This part closes the rear of a laboratory vehicle's body. It keeps hands and loose cables away from the electrics, and carries no controls.

Measured from the middle of the frame's lower edge:
- The frame's rear is flat, 750 mm wide and 185 mm high. A 3 mm deck plate lies on top, flush with that face.
- Rails run along the lower and upper edges, with middle lines at 10 and 175 mm height.
- At ±365 mm on both lines there are M5 threads, 7 mm deep. Between them the rails take M5 screws anywhere except within 12 mm of ±195 mm, where the frame's own screw heads lie sunk in the rails.
- The cover may not stand above the deck plate or below the frame.
- Visible outside in the customer's blue; it must stand knocks in daily use.
- Ten are needed each year.

The frame carries all loads, so the cover only has to stay flat and look tidy. A plain 1.5 mm sheet of 5052-H32 does this at about 0.56 kg. It is laser cut, and at ten a year a formed or moulded cover would never repay its tool.

It is as wide as the frame and 187 mm high. That hides 2 mm of the deck plate's edge and still ends 1 mm below its surface, so nothing catches on it.

Four screws go into the corner threads. With these alone the long edges would be free over 730 mm and could rattle, so I add one screw in the middle of each rail, which halves the free length. All six holes are 5.5 mm.

The rim is chamfered by 0.3 mm on both faces, so that the blue powder coat holds on the edges and nobody gets cut.

CAD program (CadQuery, mm):

```python
"""Rear cover."""

import cadquery as cq

EDGE_BREAK = 0.3  # chamfer round the rim, on both faces
M5_CLEAR = 5.5
DECK, DECK_Z, DECK_T = 750, 225, 3
EDGE = DECK / 2
BAR = 20
FRAME_TOP, FRAME_H = DECK_Z - DECK_T, 185
FRAME_LOW = FRAME_TOP - FRAME_H
UPPER_Z, LOWER_Z = FRAME_TOP - BAR / 2, FRAME_LOW + BAR / 2
OUTER = EDGE - BAR / 2
THIN_SHEET = 1.5
COVER_H = FRAME_H + 2

END_COVER_SCREWS = [(u, z) for u in (-OUTER, 0, OUTER) for z in (LOWER_Z, UPPER_Z)]

result = (
    cq.Workplane("XY")
    .box(DECK, COVER_H, THIN_SHEET, centered=(True, False, False))
    .edges("|Z")
    .fillet(1)
    .faces("|Z")
    .edges()
    .chamfer(EDGE_BREAK)
    .faces(">Z")
    .workplane(origin=(0, 0, 0))
    .pushPoints([(u, z - FRAME_LOW) for u, z in END_COVER_SCREWS])
    .hole(M5_CLEAR)
)
```
